- This sleeve locks a coolant plug to its socket. A gloved hand pushes and turns it while the plug's body stays still.
- Datum: the rear face of the body's flange, 33.5 mm across. Behind it lie a 25.85 mm spigot and, at 8.8 mm, a 30 mm collar. The sleeve must stay captive there and turn freely.
- Socket: 33.8 mm body with two opposite 4.5 mm pins reaching a 38 mm circle.
- Pin centres ahead of the datum: 38.1 mm when the valves touch, 26.1 mm when locked. Stop them before 19.1 mm, where the valve bottoms.
- The lock must resist vibration and engage within a quarter turn.
- Locked load: 950 N, shared by the pins. About 100 N of spring force while turning.
- A 32 mm box spanner must pass inside to reach the body.
- Outside limit 45 mm; salt air.
- The shop's mill has a dividing head but no driven rotary axis.
- 5,000 a year.

The pins must go in by a push, draw up by a twist and then stay put. Each of the two slots therefore has a steep entry, a slow ramp and an axial pocket 65° round. The springs drop the pin about 4 mm from the crest into the pocket, whose walls block rotation both ways.

Without a driven rotary axis, each stretch is milled with parallel walls at one index of the dividing head. At 5.5 mm wide, the slot leaves the pin 0.5 mm a side in the pocket, where pin and walls are parallel. At the mouth the pin leans 13° to the walls and has about 0.3 mm a side: (5.5 - 4.5 x cos 13° - 2 x sin 13°) / 2.

The piece is turned from 6061-T6 bar and anodised. A 34 mm bore clears socket and spanner, and a 39 mm outside leaves a 2.5 mm wall. Each pin bears on 2 mm of it: 475 / (4.5 x 2) = 53 MPa.

The rear lip has a 26 mm bore and is 8.5 mm long, which gives 0.3 mm of end play between flange and collar. Both bores are cut in one chucking. A rolled diamond knurl gives grip without adding diameter, and the rear tapers to the collar's 30 mm.

The model, in CadQuery:

```python
"""Locking sleeve, along x from its mouth at x = 0. Under load the brief's datum lies against the lip, at x = 45."""

import cadquery as cq
from math import radians, sin

EDGE = 0.3  # edge break
SLEEVE_D, SLEEVE_L, SLEEVE_BORE = 39, 53.5, 34
MOUTH_D, MOUTH_L = 35, 2
WAIST_D, WAIST_X, WAIST_STEP = 38, 28.7, 0.5
KNURL_X, TAPER_X, TAPER_END = 35.8, 45.2, 52.5
KNURL_TEETH, KNURL_PITCH, KNURL_DEPTH, KNURL_GAP = 90, 1.36, 0.25, 0.2  # rolled diamonds at 45 degrees; pitch and gap along the axis
KNURL_ROWS, KNURL_FIRST, KNURL_ROOT = 14, 36.15, SLEEVE_D - 2 * KNURL_DEPTH
LIP_BORE, LIP_X = 26, 45
SLOTS, SLOT_W, SLOT_BLEND, SLOT_FLOOR, SLOT_TIP = 2, 5.5, 5, 13, 1.6  # the cut ends SLOT_FLOOR from the axis
LOCK_TURN = 65
ENTRY, KNEE, FOOT, CREST = (2.5, 0), (18.7, 21.5), (19.4, 27), (24.3, 61)
POCKET = [(24.8, LOCK_TURN), (19.4, LOCK_TURN)]
ENTRY_AIM, RAMP_AIM = (21.5, 43), (11, 17)  # where each of these two stretches heads as it blends into the other
STRETCHES = {"entry": (13, [(-SLOT_W, 0), ENTRY, KNEE, ENTRY_AIM]), "ramp": (44, [CREST, FOOT, RAMP_AIM]), "pocket": (LOCK_TURN, POCKET)}
COLLAR_D = 30
SLEEVE_OUT = [(0, SLEEVE_D - 2 * EDGE), (EDGE, SLEEVE_D), (WAIST_X, SLEEVE_D), (WAIST_X + WAIST_STEP, WAIST_D),
              (KNURL_X - WAIST_STEP, WAIST_D), (KNURL_X, SLEEVE_D), (TAPER_X, SLEEVE_D), (TAPER_END, COLLAR_D), (SLEEVE_L, COLLAR_D)]
SLEEVE_IN = [(0, MOUTH_D), (MOUTH_L, SLEEVE_BORE), (LIP_X, SLEEVE_BORE), (LIP_X, LIP_BORE + 2 * EDGE), (LIP_X + EDGE, LIP_BORE),
             (SLEEVE_L - 2 * EDGE, LIP_BORE), (SLEEVE_L, LIP_BORE + 4 * EDGE)]


def turned(outside, inside):
    """The solid between two outlines."""
    points = [(x, d / 2) for x, d in inside + outside[::-1]]
    return cq.Workplane("XY").polyline(points).close().revolve(360, (0, 0, 0), (1, 0, 0))


def groove(x, width, d0, d1):
    """The room of a square groove between two diameters."""
    return turned([(x, d1), (x + width, d1)], [(x, d0), (x + width, d0)])


def slot_plan(index, points):
    """Points of a slot, seen along an index angle."""
    return [cq.Vector(x, SLEEVE_D / 2 * sin(radians(index - angle)), SLOT_FLOOR) for x, angle in points]


def slot_run(plan):
    """The room of a round-ended slot along a line, with its bends blended."""
    if len(plan) > 2:
        centre = cq.Wire.makePolygon(plan).fillet(SLOT_BLEND)
        outline = cq.Workplane("XY").newObject(centre.offset2D(SLOT_W / 2)).toPending()
    else:
        start, end = plan
        run = end - start
        middle = cq.Plane((start + end) * 0.5, run, cq.Vector(0, 0, 1))
        outline = cq.Workplane(middle).slot2D(run.Length + SLOT_W, SLOT_W)
    return outline.extrude(SLEEVE_D / 2)


def slot_cut(plan):
    """The room of one stretch. At the knee the wall that bears the pin runs straight on, so that the next stretch meets it without a step."""
    cut = slot_run(plan)
    if len(plan) > 2:
        straight = slot_run(plan[:-2] + [plan[-2] * 2 - plan[-3]])
        tip = cq.selectors.NearestToPointSelector(plan[-1].toTuple())
        cut = cut.intersect(straight).edges("|Z").edges(tip).fillet(SLOT_TIP)
    return cut


def knurl():
    """The diamonds of the grip band, in rows that are half a tooth apart."""
    diamond = (
        cq.Workplane("XY", origin=(0, 0, KNURL_ROOT / 2 - 0.02))
        .polygon(4, KNURL_PITCH - KNURL_GAP)
        .extrude(KNURL_DEPTH + 0.02, taper=35)
        .val()
    )
    return [diamond.moved(cq.Location((KNURL_FIRST + row * KNURL_PITCH / 2, 0, 0), ((k + row / 2) * 360 / KNURL_TEETH, 0, 0)))
            for row in range(KNURL_ROWS) for k in range(KNURL_TEETH)]


sleeve = turned(SLEEVE_OUT, SLEEVE_IN)
for index, points in STRETCHES.values():
    cut = slot_cut(slot_plan(index, points))
    for k in range(SLOTS):
        sleeve = sleeve.cut(cut.rotate((0, 0, 0), (1, 0, 0), index + k * 360 / SLOTS))
sleeve = sleeve.cut(groove(KNURL_X - WAIST_STEP, TAPER_END - KNURL_X, KNURL_ROOT, SLEEVE_D + 1))
diamonds = cq.Workplane("XY").newObject(knurl())
sleeve = sleeve.union(diamonds, clean=False)

result = sleeve
```
